A small tracked field robot needs something to hold its 7.5 kg battery down at 3 g in a van, which is 221 N upward, while still letting the pack be lifted out from above. The pack is 220 mm long, 160 wide and 170 high; it stands on the hull floor inside an 8 mm thick locating plate, which has a tapped M6 hole on the pack's long centre line 129 mm either side of its middle, and a 3 mm foam pad on top of the pack is to be squeezed to 2 mm. Leads leave the top 57 mm or more to each side of that centre line, the place is damp at worst, and five are needed a year.

A bridge over the pack with a foot at each end needs only two screws and lifts out upward. I cut it from 2 mm DC01 by laser, fold it four times and zinc-plate it.

Inside it is 224 mm wide, which leaves 2 mm at each end of the pack. It stands 164 mm high from the plate, so 8 + 164 − 170 = 2 mm remains for the squeezed pad. At 40 mm wide it keeps clear of the leads.

Each foot takes half the load, 110 N, and the upright's middle is 16 mm from the screw. That bends the foot with 1.8 N m. Across the screw hole 33.4 x 2 mm is left, so the stress is about 79 MPa, against a yield of at least 140 MPa. The thin top bows a little under load, so the pack bears near its ends, close to the uprights.

CAD program (CadQuery, mm):

```python
"""Battery strap."""

import cadquery as cq

CLEAR = {2: 2.4, 2.2: 2.4, 2.5: 2.9, 2.9: 3.4, 3: 3.4, 4: 4.5, 5: 5.5, 6: 6.6, 8: 9, 10: 11, 12: 12.5}
FOAM_FITTED = 2

BATTERY = (220, 160, 170)  # 48 V 20 Ah
TRAY_T = 8
STRAP_T = 2
STRAP_W = 40
STRAP_FOOT = 26
STRAP_H = BATTERY[2] + FOAM_FITTED - TRAY_T
STRAP_SCREW_D = 6
STRAP_SCREWS = [(i * (BATTERY[0] / 2 + 19), 0) for i in (-1, 1)]


def bends(body, *heights):
    """The edges across the strip at its bends, at the given heights."""
    return body.edges("|Y").filter(
        lambda e: abs(e.Center().x) < x + 2 * STRAP_T and any(abs(e.Center().z - z) < 0.01 for z in heights)
    )


x, top = BATTERY[0] / 2 + STRAP_T, STRAP_H
strap = (
    cq.Workplane("XZ")
    .polyline([
        (-x - STRAP_FOOT, 0), (-x, 0), (-x, top), (x, top), (x, 0), (x + STRAP_FOOT, 0),
        (x + STRAP_FOOT, STRAP_T), (x + STRAP_T, STRAP_T), (x + STRAP_T, top + STRAP_T),
        (-x - STRAP_T, top + STRAP_T), (-x - STRAP_T, STRAP_T), (-x - STRAP_FOOT, STRAP_T),
    ])
    .close()
    .extrude(STRAP_W / 2, both=True)
)
strap = bends(strap, STRAP_T, top).fillet(STRAP_T)
strap = bends(strap, 0, top + STRAP_T).fillet(2 * STRAP_T)

holes = cq.Workplane("XY").pushPoints(STRAP_SCREWS).circle(CLEAR[STRAP_SCREW_D] / 2).extrude(STRAP_T)
result = strap.cut(holes)
```
